On uneven ground, each track of a slope mower tries to bend the body's side panel (4 mm steel, upright) against the floor of the rear box (2 mm steel, level), with up to 280 N m about the machine's long axis. Design the brace for the inside corner under the floor, where the two are joined by a weld seam; 600 are needed a year, and they see mud and wet grass. Measured from that corner, a moving deck rises to 108 mm below the floor's front edge, from 36 to 145 mm in from the panel; behind that edge its side plate, 36 to 40 mm in, slopes up at 56° until it is 59 mm below the floor, 38 mm behind the edge. The deck must keep 20 mm away from the brace; a gearbox stands 15 mm ahead of the floor's front edge, where the brace belongs. A 2 mm bulkhead stands on the floor along that edge, welded to floor and panel. Outside the panel, 2 mm ahead of the edge, the 4 mm rear flange of the track beam's carrier runs down from 10 to 192 mm below the floor.

The corner must stop hinging, and a flat gusset square to both plates does that with the least steel. It stands in line with the bulkhead and nearly so with the carrier's flange, which take the load on from its tips; the 2 mm floor alone would fold there. It is laser-cut from 4 mm S235, tumbled, and welded along both edges.

It runs 120 mm along the floor and 85 mm down the panel. The slanting free edge keeps it clear of the deck straight below: 36 mm from the panel the knee is 69 mm deep, which leaves 39 mm straight down and 32 mm square to the edge. But the deck's side plate slopes up behind the knee, and this sets the depth: at the top of its travel the plate comes within 21 mm of the knee's rear lower edge. A knee 100 mm deep would leave only 15 mm there, 5 mm less than asked.

If the knee alone took the 280 N m, its narrowest section, about 73 × 4 mm across the corner, would see 280,000 / 3,550 = 79 MPa, a third of the steel's yield strength of 235.

The inner corner is cut off by 6 mm to clear the seam between floor and panel. Both tips end 12 mm blunt, because a sharp point would burn away under the weld.

The part in CadQuery (millimetres):

```python
"""Frame knee. Stands under the bulkhead, and ties it to the beam carrier's rear flange, so that uneven ground doesn't flex the side panel between them."""

import cadquery as cq

PLATE = 4
KNEE, KNEE_NOSE, KNEE_SNIPE = (120, 85), 12, 6  # along the floor and down the panel, clear of the raised deck's side plate; its blunt ends; room for the floor's seam

reach, depth = KNEE
knee = (
    cq.Workplane("XY")
    .polyline([(KNEE_SNIPE, 0), (reach, 0), (reach, KNEE_NOSE), (KNEE_NOSE, depth), (0, depth), (0, KNEE_SNIPE)])
    .close()
    .extrude(PLATE)
    .edges(cq.selectors.NearestToPointSelector((reach, KNEE_NOSE, PLATE / 2)))
    .fillet(4)
    .edges(cq.selectors.NearestToPointSelector((KNEE_NOSE, depth, PLATE / 2)))
    .fillet(4)
)

result = knee
```
